Design the shaft that carries power from a drone's lower motor up through the upper one to the top propeller. z = 0 lies midway between the motors.

- Motor bearings: 10 mm bore, z = -6 to -11 and -19.5 to -24.5, spacer between. The inner rings are to be clamped.
- Room above them, up to z = 0.8: 19 mm across.
- Motor cap: 10 mm bore from the bearings to z = -29.5, then a socket 7.5 mm across flats and 9.8 mm round, its corners rounded to 1.6 mm, to -34.5. Its floor is 2.5 mm thick, with a 4.1 mm hole.
- Passage: 11 mm bore from z = 0.8 to 30.6. Steady bearing, 10 mm bore, at 31 to 35; the shaft must slide in it.
- Propeller hub: 10 mm bore from z = 85.5 to 94.2, an equal socket to 98.9, then a floor and plate 3.5 mm thick, with a 4.1 mm hole. Two M3 set screws, one from each side, press on the shaft's flats at z = 96.5.
- It goes in from below.
- Loads: 2.2 N m, 90 N lift, 6 N m of rotating bending at the hub; 6,500 rpm.
- 600 a year.

The bores along the way allow 10 mm and no more, so I check that first. Bending of 6 N m on 97 mm³ is 62 MPa. Torque is worst at the ends, where flats and a countersunk thread cut the section: 2.2 N m on about 64 mm³, 35 MPa. Stainless steel 420 bears both and can be hardened where the steady bearing slides.

The shaft is turned against a tailstock, milled and tapped at both ends, and ground between centres. Threads that ran straight out to the end faces would leave the centres no seat, so each mouth has a 60° countersink 5 mm across. It is full size only under the motor bearings. It is 0.01 mm smaller through the steady bearing and 0.03 mm smaller from there up, so the hub slides on.

A collar 12.5 mm across sits just above the motor bearings. A screw in the lower end draws cap, inner rings and spacer against it, and the same stack takes the lift. The shaft stops 0.3 mm short of the cap's floor, so the screw clamps the bearings and not the shaft's end. At the top the shaft does meet the hub's floor.

Both ends have two flats 7.42 mm apart and an M4 thread 11 mm deep.

The model, in FreeCAD:

```python
"""Long shaft."""

import math
import FreeCAD as App
import Part
from FreeCAD import Vector

FIT = 0.03  # sliding clearance in the propeller hub, off the shaft
PITCH = {2: 0.4, 2.5: 0.45, 3: 0.5, 4: 0.7}
UPPER_BEARING = (15, 24, 5)
INNER_BEARING_Z = 6
OUTER_BEARING_Z = 19.5
CAP_TOP = 31
NOSE_Z = OUTER_BEARING_Z + UPPER_BEARING[2]
BOSS_TOP = 37
BOSS_FLOOR = 2.5
HEAD_TOP = 35
SHAFT_D = 10
SHAFT_PLAY = 0.01  # in the lower cap, and in the steady bearing, where the hardened journal floats along its axis in mounting paste
COLLAR_D, COLLAR_H, END_THREAD, END_GAP = 12.5, 1.5, 11, 0.3
CENTRE_D = 5  # countersinks at the threads' mouths, seats for the grinding centres
TIP_D = 9.3
FLATS = 7.5
FLAT_H = 5
FLAT_PLAY = 0.08  # off the shaft's milled flats; the end screws and set screws clamp the joints
SHAFT_BOTTOM = END_GAP + BOSS_FLOOR - BOSS_TOP
LOWER_HUB_Z, HUB_PITCH = CAP_TOP, 54.5
UPPER_HUB_Z = LOWER_HUB_Z + HUB_PITCH
HUB_T = 5.2
ROOT_T, ROOT_GAP, SHIM_T = 9, 0.2, 0.5
PLATE_Z = HUB_T + ROOT_GAP + ROOT_T + SHIM_T
HUB_FLOOR = 1.5  # on the shaft's end
SHAFT_TOP = UPPER_HUB_Z + PLATE_Z - HUB_FLOOR


def chamfered(points):
    """The outline with a chamfer at each point that has a third number."""
    out = []
    for before, point, after in zip([points[-1], *points], points, [*points[1:], points[0]]):
        here = Vector(0, *point[:2])
        out += [here + (Vector(0, *p[:2]) - here).normalize() * point[2] for p in (before, after)] if len(point) > 2 else [here]
    return out


def turned(points):
    """A turned piece through (radius, height) points, with its seam at +y, where the flats are milled."""
    outline = chamfered(points)
    face = Part.Face(Part.makePolygon(outline + outline[:1]))
    return face.revolve(Vector(0, 0, 0), Vector(0, 0, 1), 360)


def blind_thread(d, depth, mouth):
    """A tapped hole down from z = 0, with a 60° countersink at its mouth and the drill's run-on and point."""
    core, bottom = (d - PITCH[d]) / 2, -depth - 2 * PITCH[d]
    sink = (mouth - d) / 2 / math.tan(math.radians(30))
    return turned([(0, 0), (mouth / 2, 0), (d / 2, -sink), (d / 2, -depth), (core, -depth), (core, bottom), (0, bottom - core * math.tan(math.radians(20)))])


def long_shaft_section():
    """Full size under the lower motor's bearings, a close fit in cap and steady bearing, and a sliding fit in the hub."""
    full, close, slip, tip, collar = SHAFT_D / 2, (SHAFT_D - SHAFT_PLAY) / 2, (SHAFT_D - FIT) / 2, TIP_D / 2, -INNER_BEARING_Z
    low, high = SHAFT_BOTTOM + FLAT_H, SHAFT_TOP - FLAT_H
    return [(0, SHAFT_BOTTOM), (tip, SHAFT_BOTTOM, 0.5), (tip, low), (close, low + 0.5), (close, -NOSE_Z - 0.5), (full, -NOSE_Z), (full, collar), (COLLAR_D / 2, collar), (COLLAR_D / 2, collar + COLLAR_H),
            (close, collar + COLLAR_H), (close, HEAD_TOP + 1), (slip, HEAD_TOP + 1.5), (slip, high - 0.5), (tip, high), (tip, SHAFT_TOP, 0.5), (0, SHAFT_TOP)]


shaft = turned(long_shaft_section())
across = FLATS - FLAT_PLAY
for z, turn in ((SHAFT_TOP, 0), (SHAFT_BOTTOM, 180)):
    thread = blind_thread(4, END_THREAD, CENTRE_D)
    thread.Placement = App.Placement(Vector(0, 0, z), App.Rotation(Vector(1, 0, 0), turn))
    shaft = shaft.cut(thread)
    for y in (across / 2, -across / 2 - 2):
        shaft = shaft.cut(Part.makeBox(SHAFT_D, 2, 2 * FLAT_H, Vector(-SHAFT_D / 2, y, z - FLAT_H)))

result = shaft.removeSplitter()
Part.show(result)
```
